Field plugs screw into six sockets on top of a small connector box, sealed to IP65. You design its upper half; 6,000 a year.

Datum: the middle of the seam with the lower half, z up. The lower half is 45 x 84 outside, with 2 mm walls and a 1 mm deep step inside its rim; the halves are joined for good. The circuit board lies from z = −2.8 to −1.2 and has 7.2 mm holes at (0, −24) and (0, 34). There, M3 cap screws go down through tubes in the lower half, which end at z = −2.8. These screws must not open the sealed room.

M8 sockets stand at (±12.5, −33) and (±12.5, −14), M12 at (±11.5, 22). Each has a flat 0.6 deep toward +x, a collar of 11.2 or 16.4 mm over a 1 mm O-ring, and a nut that needs a 2 mm panel. From collar to board top is 9 mm. Tightening a plug tries to turn its socket.

The sockets fix the height: 9 mm above the board's top puts the outer face at z = 7.8. I mould the cap in PC-ABS V0 with 2 mm walls, which also gives the nuts their panel and lets the seam be welded by ultrasound. A 1 mm lip enters the lower half and lines up the joint.

Each socket hole is round with 0.1 mm of play and has a flat to match the socket's, so a tightened plug cannot spin it. A recess 0.75 mm deep squeezes the 1 mm O-ring by a quarter when the collar comes down.

The screws run in two tubes moulded with the cap. They are about 6.5 mm across where they pass the board and meet the lower tubes at z = −2.8, so the screw holes stay outside the sealed room once the parts are welded. That takes a weld at the tube ends as well as at the seam: tubes that only butt there, with no ridge to melt, would let water from the screw holes in. The rim and both tube ends therefore each have a closed ridge 0.4 mm high and 0.8 mm wide, on the tubes at 5 mm diameter, so that all three joints melt in one stroke. The screw heads seat at z = 2.8 and end 2 mm below the top.

CAD program (FreeCAD, mm):

```python
"""Signal cap. z = 0 is the seam; a lip goes into the base, and two tubes pass the board and meet the base's, so that the screws stay outside the sealed room."""

import math
import FreeCAD as App
import Part
from FreeCAD import Vector

CLEARANCE = {2.5: 2.9, 3: 3.4, 4: 4.5}
SIGNAL = (45, 84)
SIGNAL_SEAM = 126.2
SIGNAL_TOP = 134
PLASTIC_T = 2
M8_SOCKETS = [(x, y) for y in (-33, -14) for x in (-12.5, 12.5)]
M12_SOCKETS = [(x, 22) for x in (-11.5, 11.5)]
SIGNAL_SCREWS = [(0, -24), (0, 34)]
SOCKET_FLAT = 0.6  # keeps a socket from turning in the cap
SEAL_ROOM = 2.5
SEAL_DEPTH = 0.75
SIGNAL_BOARD_Z = 123.4
SIGNAL_SEAT = 129
WELD_RIDGE = (0.8, 0.4, 42)  # width, height, and the slope of its sides in degrees
RIM_RIDGE = 1.45  # from the wall's inside to the middle of the rim's ridge
TUBE_RIDGE_D = 5


def rounded(width, height, radius, z=0):
    x, y = width / 2 - radius, height / 2 - radius
    arcs = [
        Part.makeCircle(radius, Vector(cx, cy, z), Vector(0, 0, 1), 90 * i, 90 * i + 90)
        for i, (cx, cy) in enumerate([(x, y), (-x, y), (-x, -y), (x, -y)])
    ]
    edges = []
    for arc, following in zip(arcs, arcs[1:] + arcs[:1]):
        edges += [arc, Part.makeLine(arc.Vertexes[-1].Point, following.Vertexes[0].Point)]
    return Part.Wire(edges)


def drafted(outline, z, depth, angle):
    """A rounded rectangle (width, height, radius) extruded with draft: a positive angle narrows it away from its plane."""
    width, height, radius = outline
    inset = abs(depth) * math.tan(math.radians(angle))
    end = rounded(width - 2 * inset, height - 2 * inset, radius - inset, z + depth)
    return Part.makeLoft([rounded(width, height, radius, z), end], True, True)


def drafted_discs(diameter, points, z, depth, angle):
    """Discs extruded with draft: a positive angle narrows them away from their plane."""
    inset = abs(depth) * math.tan(math.radians(angle))
    pull = Vector(0, 0, math.copysign(1, depth))
    return [Part.makeCone(diameter / 2, diameter / 2 - inset, abs(depth), Vector(x, y, z), pull) for x, y in points]


def signal_inside(grow=0.0):
    return SIGNAL[0] - 2 * PLASTIC_T + 2 * grow, SIGNAL[1] - 2 * PLASTIC_T + 2 * grow, 1.5 + grow


height, seat = SIGNAL_TOP - SIGNAL_SEAM, SIGNAL_SEAT - SIGNAL_SEAM
ceiling = height - PLASTIC_T

cap = drafted((*SIGNAL, 2), 0, height, 1.5)
cap = cap.makeFillet(0.8, [e for e in cap.Edges if abs(e.CenterOfMass.z - height) < 1e-4])
lip = Part.Face(rounded(*signal_inside(0.85), -1)).extrude(Vector(0, 0, 1))
cap = cap.fuse(lip).removeSplitter()
cap = cap.cut(drafted(signal_inside(-0.1), -1, height + 1 - PLASTIC_T, 1.5))

tubes = drafted_discs(9.6, SIGNAL_SCREWS, ceiling, seat - height, 1.5)
tubes += drafted_discs(6.8, SIGNAL_SCREWS, ceiling, SIGNAL_BOARD_Z - SIGNAL_TOP + PLASTIC_T, 1)
cap = cap.multiFuse(tubes).removeSplitter()
bores = drafted_discs(6, SIGNAL_SCREWS, seat, height - seat, -1.5)
bores += drafted_discs(CLEARANCE[3], SIGNAL_SCREWS, seat, -height, -0.6)
for bore in bores:
    cap = cap.cut(bore)

# Ridges on the rim and the tubes' ends, drawn as moulded; they melt when the cap is welded to the base
width, high, slant = WELD_RIDGE
tube_end = SIGNAL_BOARD_Z - SIGNAL_SEAM
rim_outside = drafted(signal_inside(RIM_RIDGE + width / 2), 0, -high, slant)
rim_inside = drafted(signal_inside(RIM_RIDGE - width / 2), 0, -high, -slant)
ridges = [rim_outside.cut(rim_inside)]
for outside, inside in zip(
    drafted_discs(TUBE_RIDGE_D + width, SIGNAL_SCREWS, tube_end, -high, slant),
    drafted_discs(TUBE_RIDGE_D - width, SIGNAL_SCREWS, tube_end, -high, -slant),
):
    ridges.append(outside.cut(inside))
cap = cap.multiFuse(ridges).removeSplitter()

for size, points in ((8, M8_SOCKETS), (12, M12_SOCKETS)):
    for x, y in points:
        hole = Part.makeCylinder(size / 2 + 0.1, PLASTIC_T, Vector(x, y, ceiling))
        flat = Part.makeBox(1, size, PLASTIC_T, Vector(x + size / 2 - SOCKET_FLAT + 0.1, y - size / 2, ceiling))
        cap = cap.cut(hole.cut(flat))
        cap = cap.cut(Part.makeCylinder((size + SEAL_ROOM) / 2, SEAL_DEPTH, Vector(x, y, height - SEAL_DEPTH)))

result = cap.removeSplitter()
Part.show(result)
```
